- Front end of a small servo motor: bolts it to the machine and holds the front bearing. 20,000 a year.
- Datum: mounting face, z = 0, motor behind.
- Machine: 60 mm square face, 50 h7 pilot 3 mm high, four 5.5 mm holes on a 70 mm circle at the corners. M5 socket heads, 8.5 mm across, go in from behind with a straight key.
- Bearing: 35 mm outside, 11 wide, front at z = -1.6.
- Two discs of 46.8 × 0.8 mm clamp it, the outer flush with z = 0. Three M2 screws on 21 mm radius, one at the top.
- Frame: starts at z = -12, bore 52 H6. Four M3 screws from behind, at (15.1, 25.4) and its quarter turns, end at z = -4.9. Liquid gasket on face and spigot seals this joint.
- Potted winding starts at z = -14.5.
- Loads: 388 N across the bearing, 159 N forward, 1.91 N m.
- Hosed down outside.

Bearing and pilot must share an axis, and the back needs ribs and pockets. At 20,000 a year that means an A380 die casting, turned only where it fits. The spigot is turned first. Face, pilot and bearing seat then follow in one chucking.

The seat ends 0.15 mm behind the bearing's front, so the discs clamp the outer ring and not the casting. A 30.6 mm opening leaves a 2.2 mm shoulder behind the bearing.

The plate is 6 mm thick. Behind it the corners are cut back to a 5 mm radius about each bolt, which clears the screw head by 0.75 mm. A 2 mm spigot of 51.98 mm centres the frame and stops short of the winding.

Six pockets from behind keep the walls even, with at least 2.1 mm round the bearing. Wider ribs carry the M2 threads. All tapped holes are blind, so water cannot follow a screw. The die parts at mid-plate.

The part in CadQuery (millimetres):

```python
"""Front flange."""

import cadquery as cq
from math import cos, radians, sin, tan

SQUARE = 60
HALF = SQUARE / 2
RELIEF = 19.75  # axis to the walls of the corner reliefs
RELIEF_R = 5
SHOULDER_R = 2.8
SCREW_ACROSS, SCREW_OUT = 15.1, 25.4  # eight screw places, two beside each relief
EDGE = 0.3  # lead-in chamfer
STOCK = 0.5  # on the machined faces of castings
DRAFT_OUT, DRAFT_IN, CAST_R = 1.5, 3.5, 0.7
PLATE_T, PLATE_R = 6, 5
FLANGE_L = 12
FLANGE_PARTING = -3
BOLT_CIRCLE, BOLT_D, BOLT_SINK = 70, 5.5, 5.9
PILOT_D, PILOT_H, RECESS_D = 50, 3, 47.2
SPIGOT_D, SPIGOT_L = 51.98, 2
FRONT_SHOULDER_D = 30.6
POCKET_IN, POCKET_OUT, POCKET_FLOOR = 19.6, 24.2, -4.5
TIE_THREAD = 7.9
SHEET_T = 0.8
PLATE_SCREW_R, PLATE_SCREW_ANGLES = 21, (90, 210, 330)
PLATE_THREAD = 5.2
Z_RETAINER = -2 * SHEET_T
Z_RECESS = Z_RETAINER - 0.15  # the front bearing stands proud of the recess, so the retainer clamps its outer ring
FRONT_BEARING = (15, 35, 11, 21.4, 21.9)  # 6202
Z_COLLAR = Z_RETAINER - FRONT_BEARING[2]


def polar(r, angle):
    return r * cos(radians(angle)), r * sin(radians(angle))


def pinwheel(x, y):
    return [(x, y), (-y, x), (-x, -y), (y, -x)]


TIE_PLACES = pinwheel(SCREW_ACROSS, SCREW_OUT)
COVER_PLACES = pinwheel(-SCREW_ACROSS, SCREW_OUT)
BOLT_PLACES = [polar(BOLT_CIRCLE / 2, 45 + 90 * k) for k in range(4)]
PLATE_PLACES = [polar(PLATE_SCREW_R, a) for a in PLATE_SCREW_ANGLES]
PITCH = {2: 0.4, 3: 0.5, 5: 0.8}


def slope(length, angle):
    return length * tan(radians(angle))


def drill_depth(d, thread):
    """A blind tapped hole is drilled three pitches deeper than its thread."""
    return thread + 3 * PITCH[d]


def turned(points, *rounds):
    """A half section (r, z) revolved about z; the corners whose numbers follow get a cast fillet."""
    section = cq.Sketch().polygon([*points, points[0]])
    for k in rounds:
        corner = cq.selectors.NearestToPointSelector((*points[k], 0))
        section = section.vertices(corner).fillet(CAST_R).reset()
    return cq.Workplane("XZ").placeSketch(section).revolve(360, (0, 0, 0), (0, 1, 0))


def tapped_hole(d, thread):
    """A blind tapped hole below z = 0: the thread, the tap drill beyond it, and the drill's point."""
    core, deep = (d - PITCH[d]) / 2, drill_depth(d, thread)
    return turned([(0, 0), (d / 2, 0), (d / 2, -thread), (core, -thread), (core, -deep), (0, -deep - slope(core, 20))])


def at_places(body, places, z):
    """Copies of the body at the places, at height z."""
    shape = body.val()
    return cq.Workplane("XY", origin=(0, 0, z)).pushPoints(places).eachpoint(lambda loc: shape.moved(loc))


def drafted(sketch, z0, z1, angle, end_r=0):
    """The sketch at z0, drawn out to z1, narrowing by the draft angle and rounded there by end_r."""
    foot = cq.Plane(origin=(0, 0, z0), xDir=(1, 0, 0), normal=(0, 0, z1 - z0))
    body = cq.Workplane(foot).placeSketch(sketch).extrude(abs(z1 - z0), taper=angle)
    if end_r:
        body = body.faces(">Z" if z1 > z0 else "<Z").edges().fillet(end_r)
    return body


def cast_boss(d, root, end):
    """A pilot or spigot as cast: stock, draft and a fillet at its root."""
    r, sunk = d / 2 + 0.35, root - (end - root) / 10
    return turned([(0, end), (r, end), (r + 0.22, root), (r + 1, root), (r + 1, sunk), (0, sunk)], 2)


def outline():
    """The square with its four relieved corners."""
    inside = cq.selectors.BoxSelector((1 - HALF, 1 - HALF, -1), (HALF - 1, HALF - 1, 1))
    return (
        cq.Sketch()
        .rect(2 * HALF, 2 * RELIEF)
        .rect(2 * RELIEF, 2 * HALF)
        .clean()
        .vertices(inside)
        .fillet(RELIEF_R)
        .reset()
        .vertices(">X or <X or >Y or <Y")
        .fillet(SHOULDER_R)
        .reset()
    )


def rounded(long, wide, r):
    return cq.Sketch().rect(long, wide).vertices().fillet(r).reset()


def pockets(inner, outer, wide_ribs, wide, narrow):
    """Six pockets between two radii, parted by three wide ribs and three narrow ones."""

    def turn(r, a):
        return cq.Location(cq.Vector(*polar(r, a)), cq.Vector(0, 0, 1), a)

    # the circles start and end within a rib
    s = cq.Sketch().push([turn(0, wide_ribs[0])]).circle(outer).circle(inner, mode="s").reset()
    for angles, width in ((wide_ribs, wide), (range(wide_ribs[0] - 60, 360, 120), narrow)):
        s = s.push([turn((inner + outer) / 2, a) for a in angles]).rect(outer - inner + 4, width, mode="s").reset()
    return s.vertices().fillet(1.5).reset()


def flange_cores():
    """What the die takes out from behind: six pockets between ribs, the four lobes that have no screw, and a lead for each M3 hole."""
    back = -FLANGE_L - SPIGOT_L - STOCK
    lobes = cq.Sketch().push(COVER_PLACES).circle(2.4).reset()
    lead = cq.Workplane(obj=cq.Solid.makeCone(1.2, 0.8, 6.5))
    return (
        drafted(pockets(POCKET_IN, POCKET_OUT, PLATE_SCREW_ANGLES, 4.4, 2), back, POCKET_FLOOR, DRAFT_IN, 0.8)
        .union(drafted(lobes, back, POCKET_FLOOR, DRAFT_IN, CAST_R))
        .union(at_places(lead, TIE_PLACES, -FLANGE_L - STOCK))
    )


def flange_casting():
    """The front flange as it leaves the die; z = 0 is the mounting face."""
    back, front = -FLANGE_L - SPIGOT_L - STOCK, PILOT_H + STOCK
    seat, seat_end = FRONT_BEARING[1] / 2 - 0.3, Z_COLLAR + STOCK
    bore = turned([
        (0, front), (RECESS_D / 2 - 0.3, front), (RECESS_D / 2 - 0.65, Z_RECESS + STOCK), (seat, Z_RECESS + STOCK), (seat - 0.55, seat_end),
        (FRONT_SHOULDER_D / 2 - 0.4, seat_end), (FRONT_SHOULDER_D / 2 - 0.6, back), (0, back)], 2, 4)
    return (
        drafted(rounded(SQUARE, SQUARE, PLATE_R), FLANGE_PARTING, STOCK, DRAFT_OUT)
        .union(drafted(rounded(SQUARE, SQUARE, PLATE_R), FLANGE_PARTING, -PLATE_T, DRAFT_OUT, CAST_R))
        .union(drafted(outline(), FLANGE_PARTING, -FLANGE_L - STOCK, DRAFT_OUT))
        .union(cast_boss(PILOT_D, STOCK, front))
        .union(cast_boss(SPIGOT_D, back + SPIGOT_L, back))
        .cut(bore)
        .cut(flange_cores())
    )


FLANGE_FRONT = [  # as turned: face, pilot, recess, bearing seat, shoulder
    (PILOT_D / 2, 0), (PILOT_D / 2, PILOT_H - EDGE), (PILOT_D / 2 - EDGE, PILOT_H), (RECESS_D / 2 + EDGE, PILOT_H), (RECESS_D / 2, PILOT_H - EDGE), (RECESS_D / 2, Z_RECESS),
    (FRONT_BEARING[1] / 2 + EDGE, Z_RECESS), (FRONT_BEARING[1] / 2, Z_RECESS - EDGE), (FRONT_BEARING[1] / 2, Z_COLLAR), (FRONT_SHOULDER_D / 2, Z_COLLAR)]
FLANGE_BACK = [(SPIGOT_D / 2 - EDGE, -FLANGE_L - SPIGOT_L), (SPIGOT_D / 2, -FLANGE_L - SPIGOT_L + EDGE), (SPIGOT_D / 2, -FLANGE_L)]

result = (
    turned([(SQUARE, 0), *FLANGE_FRONT, (FRONT_SHOULDER_D / 2, -FLANGE_L - SPIGOT_L), *FLANGE_BACK, (SQUARE, -FLANGE_L)])
    .intersect(flange_casting())
    .copyWorkplane(cq.Workplane("XY"))
    .pushPoints(BOLT_PLACES)
    .cskHole(BOLT_D, BOLT_SINK, 90, depth=PLATE_T + 0.1)
    .cut(at_places(tapped_hole(2, PLATE_THREAD), PLATE_PLACES, Z_RECESS))
    .cut(at_places(tapped_hole(3, TIE_THREAD).rotate((0, 0, 0), (1, 0, 0), 180), TIE_PLACES, -FLANGE_L))
)
```
